This wall closes the right end of an instrument case and ties the upper case to its base tray. We build 400 a year.

Take mid-width, mid-depth and bench level as datum (x right, y rear, z up, mm). The wall's outer face is at x = 140. It fits inside a 1.2 steel skin and is joined to it permanently. The skin's inner faces are: nose y = −113.8; floor z = 7.2, only a return under the nose that ends at y = −92; sloping panel from z = 30.8 at the nose to 33.8 at the riser; riser y = −26.8; deck z = 84.8; rear y = 113.8, down to z = 58. Inner corner radii are 10 at the nose, 7.2 at the riser's foot and 6 at the deck's edges.

The tray's floor has its top at z = 7.2 and reaches x = 138.2. M4 screws come up through it at x = 131, y = −70 and 90. When the case is lifted, about 1 kg hangs on four such screws, two of them here.

The wall has to follow the skin's inner line closely enough to weld, and it has to offer threads to the tray. A laser-cut blank of 1.2 mm DC01 does both: it matches the skin's thickness for the seam, and its outline is simply the skin's inner profile.

Along the bottom a 16 mm flange folds inward and lies on the tray's floor. Sheet this thin can't hold an M4 thread, so two 5.4 mm holes take clinch nuts. At x = 131 the nuts sit 9 mm in from the outer face, clear of the bend. The flange's width follows from its free edge: an M4 clinch nut needs about 7 mm from its centre to the edge, or the edge can bulge and the nut grip less. 16 mm leaves 7; a 15 mm flange would leave only 6.

The flange runs from y = −86 to 104. At the front it stops short of the skin's return under the nose, where the wall must stay flat to be welded. A 1.5 mm wide relief at each end lets it fold without tearing the wall. The inside bend radius equals the sheet's thickness.

The part in build123d (millimetres):

```python
"""Right side."""

from math import cos, radians, tan
from build123d import *

WIDTH, NOSE_Y, REAR_Y = 280, -115, 115
SHEET = 1.2
FOOT_H, DECK_Z = 6, 86
RISER_Y, STEP_Z, PANEL_SLOPE = -28, 35, 2
NOSE_R, EDGE_R = 10, 6  # inside radii
NOSE_TOP = STEP_Z - (RISER_Y - NOSE_Y) * tan(radians(PANEL_SLOPE))
FLOOR_Z = FOOT_H + SHEET
WALL_Y = REAR_Y - SHEET
FLANGE_W, FLANGE_Y, RELIEF = 16, (-86, 104), 1.5  # the sides' bottom flanges; their free edge lies 7 from the clinch nuts' centres
CASE_SCREWS = [(side * 131, y) for side in (-1, 1) for y in (-70, 90)]
CLINCH_HOLE = {3: 4.2, 4: 5.4}
LOW = (Align.CENTER, Align.CENTER, Align.MIN)


def outline(corners, plane=Plane.XY):
    """A face through corners (u, v) or (u, v, radius)."""
    with BuildSketch() as sketch:
        Polygon(*[c[:2] for c in corners], align=None)
        for u, v, r in (c for c in corners if len(c) == 3):
            fillet(sketch.vertices().sort_by_distance((u, v, 0))[0], r)
    return plane * sketch.sketch


def shell_line(inset):
    """The case's side view, inset from its outer skin, from under the nose round to the rear lip."""
    drop = inset / cos(radians(PANEL_SLOPE))
    rise = inset * tan(radians(PANEL_SLOPE))
    return [(NOSE_Y + inset, FOOT_H + inset, NOSE_R + SHEET - inset), (NOSE_Y + inset, NOSE_TOP - drop + rise, NOSE_R + SHEET - inset),
            (RISER_Y + inset, STEP_Z - drop + rise, EDGE_R + inset), (RISER_Y + inset, DECK_Z - inset, EDGE_R + SHEET - inset),
            (REAR_Y - inset, DECK_Z - inset, EDGE_R + SHEET - inset)]


def folded(corner, leg_u, leg_v, t):
    """The section of a square bend: its outer corner, and where its two legs end. The inside radius is t."""
    u, v = corner
    du, dv = (t if leg_u > u else -t), (t if leg_v > v else -t)
    return [(u, v, 2 * t), (leg_u, v), (leg_u, v + dv), (u + du, v + dv, t), (u + du, leg_v), (u, leg_v)]


def side_outline():
    """A side's upright wall, with a relief at each end of its flange."""
    top, (front, rear) = FLOOR_Z + 3 * SHEET, FLANGE_Y
    return [*shell_line(SHEET), (WALL_Y, FLOOR_Z), (rear + RELIEF, FLOOR_Z), (rear + RELIEF, top, 0.6), (rear, top, 0.6), (rear, FLOOR_Z + 2 * SHEET),
            (front, FLOOR_Z + 2 * SHEET), (front, top, 0.6), (front - RELIEF, top, 0.6), (front - RELIEF, FLOOR_Z)]


x = WIDTH / 2
with BuildPart() as side:
    extrude(outline(side_outline(), Plane.YZ.offset(x)), SHEET, dir=(-1, 0, 0))
    extrude(outline(folded((x, FLOOR_Z), x - FLANGE_W, FLOOR_Z + 2.5 * SHEET, SHEET), Plane.XZ.offset(-FLANGE_Y[0])), FLANGE_Y[1] - FLANGE_Y[0], dir=(0, 1, 0))
    with Locations(*[(x, y, FLOOR_Z) for x, y in CASE_SCREWS if x > 0]):
        Cylinder(CLINCH_HOLE[4] / 2, SHEET, align=LOW, mode=Mode.SUBTRACT)

result = side.part
```
